Wafers in a cassette enter a spinning rotor through its front plate. Coordinates are in mm from the spin axis, seen from the door.

- Leave 2 mm or more round the cassette. Above the axis it is 233 wide and 96 high. Below, its walls stay within 115 of the axis, and its feet, 125 wide, reach 115 down.
- Seven bars join this plate to the rear one. Their tenons are 6 wide and 3 long. Four are 4 thick, set at 45°, at (±125.5, 105.5) and (±70.7, -122.5). Three are 6 thick, set radially, at (±123.4, -31.9) and (0, 129).
- Two retainers, 24 wide and 6 thick, hold the rods that keep the wafers in. They are welded into the top of the mouth at radius 119, 22° to either side of the middle.
- Nozzle tips stand at radius 183.4; stay 5 clear.
- At 2,000 rpm each upper corner bar with its rail pulls with 0.23 x 0.16 x 209² / 2 = 0.8 kN. The cassette's spreading walls add up to 0.85 x 0.1 x 209² / 4 = 0.9 kN.
- The joined rotor is balanced with a full cassette.
- Deionised water, 90 °C. Yearly: 150.

Half of this plate is opening, and what remains must carry the bars at 2,000 rpm. I cut it by laser from 8 mm 316L, which stands the water and welds to the bars.

The disc is 349 mm across and passes the nozzles by 8.9 mm. Its mouth follows the cassette: 238 mm wide up to 104.5 mm above the axis, a 119 mm radius over the top and below, and a notch 136 mm wide for the feet, down to 121 mm. A plain rectangle of full width would leave only 7 mm of plate at its lower corners. The notch leaves 38 mm.

The upper corners keep 18.6 mm to the rim and have 6 mm radii. They are the weak spot: I estimate 245 MPa there at 2,000 rpm, and 316L plate is sure of only 170 MPa, so as drawn they are 44% over yield. Before it is made, the plate must change to duplex 2205, also 8 mm thick: it yields at 450 MPa cold and about 360 MPa at 90 °C, stands the water, and welds to the bars with 2209 filler. The corners remain the first thing to test.

Seven mortises, 3.3 mm deep, place the bars for welding and leave 4.7 mm of plate in front. Shallow spots and small holes are drilled when the welded rotor is balanced.

CAD program (build123d, mm):

```python
"""Rotor front."""

from math import cos, radians, sin, tan
from build123d import *

Z = Vector(0, 0, 1)
CUT = Mode.SUBTRACT
SIDES = (-1, 1)


def polar(radius, angle, about=(0, 0)):
    return (about[0] + radius * cos(radians(angle)), about[1] + radius * sin(radians(angle)))


def at(point, way=Z, across=None):
    """A place whose z runs along way."""
    return Plane(origin=point, z_dir=way, x_dir=across).location


ROTOR_D = 349
ROTOR_T = 8
MOUTH_R, MOUTH_TOP, MOUTH_FOOT = 119, 104.5, (68, -121)
CASSETTE_FOOT = (62.5, -115)
TOP_SEAT, LOW_SEAT, RAIL_T = (118, 98), (63.2, CASSETTE_FOOT[1]), 2  # at 90 C the cassette gains 1.9 across its flanges, 1 across its feet and 1.7 in height
RIB_DEEP, RIB_T, RIB_ANGLE = 19, 4, 45  # at 2000 rpm, with a whole wall of the cassette, rail and rib bend with 100 MPa, 200 in the notches at their ends
TIE_R = 129
TIE_T = 6
SUPPORT_ANGLES, SUPPORT_T, SUPPORT_MID = (-14.5, 194.5), 6, 8.5
TENON_W = 6
MORTISE_DEEP = 3.3
RIB_MIDDLES = [polar(2 * RAIL_T + RIB_DEEP / 2, RIB_ANGLE, (x - RAIL_T, abs(y) - RAIL_T)) for x, y in (LOW_SEAT, TOP_SEAT)]
MORTISES = [((s * x, up * y), s * up * RIB_ANGLE, RIB_T) for (x, y), up in zip(RIB_MIDDLES, SIDES) for s in SIDES]
MORTISES += [((0, TIE_R), 90, TIE_T), *((polar(MOUTH_R + SUPPORT_MID, a), a, SUPPORT_T) for a in SUPPORT_ANGLES)]
BALANCE_SPOT = (12.7, 1)
BALANCE_SPOTS = [polar(166, a) for a in (93, 87.5, 82.5, 77.5, 64.5, 59.5, 170, 184.5, 190, -45)]
BALANCE_HOLES = [(-6, 146, 8), (0, 139.5, 5), (21, 143, 5.5), (126, 75, 5), (-76, -134.5, 11), (-41, -141.5, 8.5), (0, -141, 8.5)]


def outline(corners, plane=Plane.XY):
    """A sketch through corners (x, y), (x, y, radius) or (x, y, -chamfer)."""
    with BuildSketch(plane) as sketch:
        Polygon(*[c[:2] for c in corners], align=None)
        for x, y, size in (c for c in corners if len(c) == 3):
            corner = sketch.vertices().sort_by_distance((x, y, 0))[0]
            if size > 0:
                fillet(corner, size)
            else:
                chamfer(corner, -size)
    return sketch.sketch


def oblong(xs, ys, radius=None):
    return [(x, y, radius) if radius else (x, y) for x, y in ((xs[0], ys[0]), (xs[1], ys[0]), (xs[1], ys[1]), (xs[0], ys[1]))]


def span(size, middle=0):
    return (middle - size / 2, middle + size / 2)


def barrel(d, length, start=(0, 0, 0), way=Z, mode=Mode.ADD):
    with Locations(at(start, way)):
        Cylinder(d / 2, length, align=(Align.CENTER, Align.CENTER, Align.MIN), mode=mode)


def holes(places, d, depth, way=Z):
    with Locations(*[at(p, way) for p in places]):
        Cylinder(d / 2, depth, align=(Align.CENTER, Align.CENTER, Align.MIN), mode=CUT)


def sink(places, d, way=Z, angle=90):
    with Locations(*[at(p, way) for p in places]):
        Cone(d / 2, 0, d / 2 / tan(radians(angle / 2)), align=(Align.CENTER, Align.CENTER, Align.MIN), mode=CUT)


def drill(places, d, depth, way=Z):
    """Blind holes that end in the drill's point."""
    holes(places, d, depth, way)
    sink([Vector(p) + way * depth for p in places], d, way, 118)


def level(places, z):
    return [(*p[:2], z) for p in places]


def mortises(floor):
    with BuildSketch() as sketch:
        for place, angle, thick in MORTISES:
            with Locations(place):
                SlotOverall(TENON_W + thick - 0.7, thick + 0.1, rotation=angle)
    return Plane.XY.offset(floor) * sketch.sketch


with BuildPart() as part:
    barrel(ROTOR_D, ROTOR_T)
    with BuildSketch():
        Circle(MOUTH_R)
        add(outline([(-MOUTH_R, 0), (MOUTH_R, 0), (MOUTH_R, MOUTH_TOP, 6), (-MOUTH_R, MOUTH_TOP, 6)]))
        add(outline(oblong(span(2 * MOUTH_FOOT[0]), (MOUTH_FOOT[1], 0), 6)))
    extrude(amount=ROTOR_T, mode=CUT)
    extrude(mortises(0), amount=MORTISE_DEEP, mode=CUT)
    drill(level(BALANCE_SPOTS, ROTOR_T), *BALANCE_SPOT, -Z)
    for x, y, d in BALANCE_HOLES:
        holes([(x, y)], d, ROTOR_T)

result = part.part
```
